- A truck docks at a charger by driving past five sprung electrodes. This part lifts them onto the truck's contact pad.
- Datum: the steel sheet, 4 mm thick, on which pad and ramp stand, and the pad's edge where the electrodes arrive.
- Pad: 28 mm thick, 296 mm long across the electrodes' way. Ribs 4 mm wide and 4 mm high part its tracks, 21 and 63 mm either side of its middle.
- Electrodes run 0, 42 and 89 mm either side of the middle. Two are live poles at 24 V, 210 A; the others carry signals.
- Relaxed, their tips stand between 10 and 28 mm above the sheet.
- The sheet is flat for 50 mm from the pad's edge. It has two 5.5 mm holes 10 mm from that edge, 220 mm apart, reached from behind.
- Several dockings a shift, in dust. 300 a year.

All five electrodes touch the ramp at once, so it must insulate, and they rub on it at every docking. Acetal does both without grease.

The section is a wedge, 38 mm deep. It starts 9 mm above the sheet, below the lowest electrode tip, and climbs at about 29° to 28 mm, level with the pad. A 4 mm flat at the top hands the electrodes over without a step. The ramp is as long as the pad, 296 mm.

Four slots, 4 mm wide and 8 mm deep at the top, continue the lines of the pad's ribs. They part the tracks, so that dust rubbed off the electrodes doesn't form a bridge between poles. Their floor lies level, 20 mm above the sheet, for the first 10 mm from the pad's edge. A floor that stayed level would run out on the slope 18 mm from that edge, and leave the lower 20 mm of the ramp, where low electrodes land and rub, without slots. So each slot follows the slope from there down to the front edge, 4 mm deep square to it; 4.4 mm of acetal stays under it at that edge.

Flat bar is sawn to length and bevelled by milling on an angle plate, where the slots are also cut down the slope; then their level part is milled. Two M5 threads, 14 mm deep, enter from the back. No screw head lies in the electrodes' way, and no metal shows in front.

The part in CadQuery (millimetres):

```python
"""Contact ramp. Leads the charger's sprung electrodes up onto the pad; slots part their tracks down to its front edge.

X runs out from the pad's edge, Y up from the sheet, and Z along the ramp from its middle.
"""

import cadquery as cq

SIDES = (-1, 1)
PAD = (172, 296, 28)
RIB_ROWS = (-63, -21, 21, 63)
RAMP_W = 38
RAMP_SCREWS = 220
Z = cq.Vector(0, 0, 1)

RAMP_SECTION, RAMP_SLOT = [(0, 0), (RAMP_W, 0), (RAMP_W, 9), (4, PAD[2]), (0, PAD[2])], 8
SLOPE_SLOT = 4  # the slots' depth square to the slope
FOOT, BROW = (cq.Vector(*p) for p in RAMP_SECTION[2:4])  # the slope's ends

part = cq.Workplane("XY").polyline(RAMP_SECTION).close().extrude(PAD[1] / 2, both=True)

for v in RIB_ROWS:
    part = part.cut(
        cq.Workplane("XY", origin=(RAMP_W / 2, PAD[2] - RAMP_SLOT / 2, v)).box(RAMP_W, RAMP_SLOT, 4)
    )
    # the slot runs on down the slope to the front edge
    slope = cq.Plane(origin=FOOT + Z * v, xDir=BROW - FOOT, normal=Z)
    part = part.cut(cq.Workplane(slope).box(2 * RAMP_W, 2 * SLOPE_SLOT, 4))

screws = cq.Workplane("XZ").pushPoints([(10, s * RAMP_SCREWS / 2) for s in SIDES])
part = part.cut(screws.circle(4.2 / 2).extrude(-17))
part = part.cut(screws.circle(5 / 2).extrude(-14))

result = part
```
